Glossy outer housing of a webcam's head. Datum: middle of the head; x right, y up, z to the front.
- Front opening at z 7.65 for a panel of 37.6 × 50.7. A carrier 37.3 wide enters there.
- Rear panel: oval 34.8 × 47.9, 1.4 thick, outer face at z -11.3. Four hooks at x ±14.9, y ±12 latch at z -4.4.
- Four 1.4 thread-forming screws at x ±11, y ±17.6, seats at z -4.0.
- Three microphone seals press outward at radius 18.2 round y 6.95, z -4.3: right, up and left.
- Underside: a cradle, 16 wide and 15 deep, with a 3.6 stud at x 0, z 0; its two keys, 2.2 thick at the shell's skin and 2.3 high, with 12° walls at x ±5.5, z -2.6; a hairpin of 1.0 wire, 5.6 wide, slid in from the front over y -24.3.
- 50 N on the crown; the stud pulls with 28 N.
- Room: 50 wide, 65 high. Moulds have four slides at most.
- 100,000 a year.

A closed ring, open at front and rear, keeps the panels' seams off the glossy sides. It is moulded in PC-ABS and parts on its widest line, 42.8 × 55.9, from which the barrel-shaped side falls away both ways.

The four slides are all used: one for each microphone port of 1.0, and one for the stud and key holes underneath.

The wall is 2.6 thick at the widest line, but only 2.2 to 1.6 further back, where the ribs of the bosses and catches stand. At 1.25 these would be up to 0.8 of it, over the usual limit of 0.6, and could sink the gloss. So they are 0.9 at the root, which is under 0.6 of the wall even at its thinnest. Bosses of 3.0 take the screws in 1.1 pilots.

The hairpin lies in a channel 6.0 wide, in a thickened housing at the foot. The stud's hole has a short land of 4.1 and then flares to 5.2, so the head can rock off without catching. One key hole is round and the other is 0.4 longer sideways, which takes up scatter in their spacing.

The part in CadQuery (millimetres):

```python
"""Body shell."""

import math
import cadquery as cq

HEAD_W, HEAD_H, HEAD_D, END_R = 42.8, 55.9, 22.1, 21.0
END_Y = HEAD_H / 2 - END_R
BULGE = HEAD_W / 2 - END_R
FLANK_X = (END_Y**2 - BULGE**2) / (2 * BULGE)
BLEND = math.atan2(END_Y, FLANK_X)  # where the ends run into the flanks
RING_TOP = 10.8
BACK = RING_TOP - HEAD_D
DRAFT = 0.7  # hidden walls, ribs and bosses
FIT = 0.1  # play a side where a moulding locates another piece, and under a hook
FRONT_SHOULDER, FRONT_LIP = (1.6, 7.0), (2.5, 7.65)
REAR_SHOULDER, REAR_LIP = (2.95, -10.95), (3.45, BACK)
WAIST = (2.65, -4.5)
FLANGE_IN, FLANGE_Z, REAR_T = 4.7, -8.6, 1.4
REAR_IN, REAR_SEAT = BACK + REAR_T, 3.9  # the floor of the rear panel's recess, and its inset there
BOSS_X, BOSS_Y, BOSS_D, BOSS_TOP = 11.0, 17.6, 3.0, -4.0
RIB_T = 0.9  # at the root; under 0.6 of the wall behind the gloss, which thins to 1.6
PILOT_D = 1.1
PORT_D, PORT_Z, PORT_ANGLES = 1.0, -4.3, (0, 90, 180)  # microphone ports in the crown and both flanks
PORT_SEAT_R = 18.2
PORT_SEAT_W = 4.2
REAR_HOOK_X, REAR_HOOK_Y, CATCH_Z = 14.9, 12.0, -4.4
FACE_Y = END_Y
WELL_Z = 6.9
BOARD_T = 1.0
BOARD_FRONT = -1.5
BOARD_REAR = BOARD_FRONT - BOARD_T
SOCKET_FLOOR = -24.3
CHANNEL_W, CHANNEL_H, CHANNEL_SLIT, CHANNEL_END = 6.0, 1.15, 1.6, 3.6  # the hairpin's way in the shell
STUD_D = 3.6
STUD_PLAY, STUD_LAND, STUD_MOUTH = 0.25, 1.0, 5.2  # the shell's hole flares below a short land, so that the head can rock off
KEY_D, KEY_X, KEY_Y, KEY_H, KEY_TAPER = 2.2, 5.5, 2.6, 2.3, 12  # two tapered keys enter before the hairpin meets the stud, and seat without play
KEY_RISE = 0.9  # of the head's underside at the keys, over its lowest point
GATE_X, GATE = 3.65, (1.3, 1.4)  # the shell's gate is cut off on a pad that the cradle hides
WALL = 1.5
BOSSES = [(sx * BOSS_X, sy * BOSS_Y) for sx in (-1, 1) for sy in (-1, 1)]
RIM = cq.Plane(
    origin=(END_R * math.cos(BLEND), END_Y + END_R * math.sin(BLEND), 0),
    xDir=(-math.cos(BLEND), -math.sin(BLEND), 0),
    normal=(-math.sin(BLEND), math.cos(BLEND), 0),
)


def lean(height, degrees=DRAFT):
    return height * math.tan(math.radians(degrees))


def drafted(width, length, height):
    """A level rectangle about the origin, raised by height, narrowing as it goes."""
    g = lean(height)
    return cq.Workplane("XZ").wedge(
        width, height, length, g, g, width - g, length - g, centered=(True, False, True)
    )


def bend(start, end, heading):
    """The middle of the arc that leaves start at a heading and runs to end, and its heading at the end."""
    dx, dy = end[0] - start[0], end[1] - start[1]
    chord = math.atan2(dy, dx)
    half = (chord - heading) / 2
    reach = math.hypot(dx, dy) / 2 / math.cos(half)
    middle = (start[0] + reach * math.cos(heading + half), start[1] + reach * math.sin(heading + half))
    return middle, 2 * chord - heading


def outline():
    """The head's oval."""
    x, y = END_R * math.cos(BLEND), END_Y + END_R * math.sin(BLEND)
    w, h = HEAD_W / 2, HEAD_H / 2
    return (
        cq.Workplane("XY")
        .moveTo(x, y)
        .threePointArc((0, h), (-x, y))
        .threePointArc((-w, 0), (-x, -y))
        .threePointArc((0, -h), (x, -y))
        .threePointArc((w, 0), (x, y))
        .close()
        .val()
    )


def barrel(inset=0.0):
    """The head's side as a solid ring, its skin drawn in by inset."""
    start = (inset, 0)
    front = (FRONT_SHOULDER[0] + inset, FRONT_SHOULDER[1])
    rear = (REAR_SHOULDER[0] + inset, REAR_SHOULDER[1])
    return (
        cq.Workplane(RIM)
        .moveTo(*start)
        .threePointArc(bend(start, front, math.pi / 2)[0], front)
        .lineTo(12, FRONT_SHOULDER[1])
        .lineTo(12, REAR_SHOULDER[1])
        .lineTo(*rear)
        .threePointArc(bend(start, rear, -math.pi / 2)[0], start)
        .close()
        .sweep(outline(), isFrenet=True, transition="transformed")
    )


def channel():
    """The hairpin's way along the foot of the shell, and the slit between the two lips over it."""
    height = WELL_Z - REAR_IN
    foot = SOCKET_FLOOR - lean(REAR_IN)
    way = cq.Workplane("XY")
    for width, length in ((CHANNEL_W, CHANNEL_H - 0.1), (CHANNEL_SLIT, 4)):
        way = way.union(
            drafted(width + 2 * lean(height), length + 2 * lean(height), height)
            .mirror("XY")
            .translate((0, foot + length / 2, WELL_Z))
        )
    return way


def shell_fittings():
    """Bosses, port seats, catches and the housing of the hairpin, as they stand inside the shell."""
    root = BOSS_D / 2 + lean(BOSS_TOP - FLANGE_Z)
    boss = (
        cq.Workplane("XZ")
        .polyline([(0, REAR_IN), (root - lean(FLANGE_Z - REAR_IN), REAR_IN), (root, FLANGE_Z), (BOSS_D / 2, BOSS_TOP), (0, BOSS_TOP)])
        .close()
        .revolve(360, (0, 0, 0), (0, 1, 0))
        .union(drafted(5, RIB_T, BOSS_TOP - FLANGE_Z).translate((2.5, 0, FLANGE_Z)))
    )
    inside = cq.Workplane("XY")
    for x, y in BOSSES:
        angle = math.degrees(math.atan2(y - math.copysign(END_Y, y), x))  # the rib points at the wall
        inside = inside.union(boss.rotate((0, 0, 0), (0, 0, 1), angle).translate((x, y, 0)))

    seat = (
        cq.Workplane("XZ")
        .polyline([
            (PORT_SEAT_R - lean(PORT_Z - FLANGE_Z), FLANGE_Z),
            (22, FLANGE_Z),
            (22, BOARD_REAR + 0.6),
            (PORT_SEAT_R + 0.6, BOARD_REAR + 0.6),
            (PORT_SEAT_R + lean(BOARD_REAR - 0.5 - PORT_Z), BOARD_REAR - 0.5),
        ])
        .close()
        .extrude(PORT_SEAT_W / 2, both=True)
    )
    for angle in PORT_ANGLES:
        inside = inside.union(seat.rotate((0, 0, 0), (0, 0, 1), angle).translate((0, FACE_Y, 0)))

    catch = drafted(6, RIB_T, CATCH_Z - REAR_IN)
    for sx in (-1, 1):
        for sy in (-1, 1):
            inside = inside.union(catch.translate((sx * (REAR_HOOK_X + FIT + 3), sy * REAR_HOOK_Y, REAR_IN)))

    housing = (CHANNEL_W + 2 * WALL + 0.1, 2 * (CHANNEL_H + WALL + 0.2))
    inside = inside.union(drafted(*housing, CHANNEL_END - FLANGE_Z).translate((0, SOCKET_FLOOR, FLANGE_Z)))
    inside = inside.union(drafted(*housing, FLANGE_Z - REAR_IN).mirror("XY").translate((0, SOCKET_FLOOR, FLANGE_Z)))
    return inside.intersect(barrel(0.7))


def key_hole(side, length):
    """The hole for one of the cradle's keys, drawn out sideways by length; it narrows into the shell, from just outside its skin."""
    width = KEY_D + 2 * lean(0.6, KEY_TAPER)
    mouth = cq.Workplane(
        cq.Plane(origin=(side * KEY_X, KEY_RISE - HEAD_H / 2 - 0.6, -KEY_Y), xDir=(1, 0, 0), normal=(0, 1, 0))
    )
    mouth = mouth.slot2D(length + width, width) if length else mouth.circle(width / 2)
    return mouth.extrude(KEY_H + 1.4, taper=KEY_TAPER)


def shell_cores():
    """The three microphone ports, the stud's hole, and a round hole and a slot for the two keys."""
    bore, mouth, skin = STUD_D / 2 + STUD_PLAY, STUD_MOUTH / 2, -HEAD_H / 2 - SOCKET_FLOOR
    cores = (
        cq.Workplane("XY", origin=(0, SOCKET_FLOOR, 0))
        .polyline([(0, 3.2), (0, -30), (mouth, -30), (mouth, skin), (bore, -STUD_LAND), (bore - 0.08, 3.2)])
        .close()
        .revolve(360, (0, 0, 0), (0, 1, 0))
    )
    port = cq.Workplane("YZ", origin=(PORT_SEAT_R - 0.5, 0, PORT_Z)).circle(PORT_D / 2).extrude(30)
    for angle in PORT_ANGLES:
        cores = cores.union(port.rotate((0, 0, 0), (0, 0, 1), angle).translate((0, FACE_Y, 0)))
    for side, length in ((-1, 0), (1, 0.4)):
        cores = cores.union(key_hole(side, length))
    return cores


def make_body_shell():
    front, front_heading = bend((0, 0), FRONT_SHOULDER, math.pi / 2)
    front_edge, _ = bend(FRONT_SHOULDER, FRONT_LIP, front_heading)
    wall_heading = math.atan2(WAIST[1] - FRONT_LIP[1], WAIST[0] - FRONT_LIP[0])
    cove, _ = bend(WAIST, (3.5, FLANGE_Z), wall_heading)
    rear, rear_heading = bend((0, 0), REAR_SHOULDER, -math.pi / 2)
    rear_edge, _ = bend(REAR_SHOULDER, REAR_LIP, rear_heading)
    shell = (
        cq.Workplane(RIM)
        .moveTo(0, 0)
        .threePointArc(front, FRONT_SHOULDER)
        .threePointArc(front_edge, FRONT_LIP)
        .lineTo(*WAIST)
        .threePointArc(cove, (3.5, FLANGE_Z))
        .lineTo(FLANGE_IN, FLANGE_Z)
        .lineTo(FLANGE_IN, REAR_IN)
        .lineTo(REAR_SEAT, REAR_IN)
        .lineTo(REAR_SEAT - 0.05, BACK)
        .lineTo(*REAR_LIP)
        .threePointArc(rear_edge, REAR_SHOULDER)
        .threePointArc(rear, (0, 0))
        .close()
        .sweep(outline(), isFrenet=True, transition="transformed")
    )
    shell = shell.union(shell_fittings()).cut(channel())
    shell = (
        shell.copyWorkplane(cq.Workplane("XY", origin=(0, 0, BOSS_TOP)))
        .pushPoints(BOSSES)
        .cskHole(PILOT_D, PILOT_D + 0.4, 90, depth=4.3)
    )
    pad = cq.Workplane("XY").box(GATE[0], 1, GATE[1], centered=(True, False, True))
    shell = shell.union(pad.translate((GATE_X, -HEAD_H / 2, 0)))
    shell = shell.cut(shell_cores())
    # room for the rear panel's gate mark
    room = cq.Workplane("XY").box(3, 0.7, REAR_T)
    return shell.cut(room.translate((0, REAR_SEAT - HEAD_H / 2, REAR_IN - REAR_T / 2)))


result = make_body_shell()
```
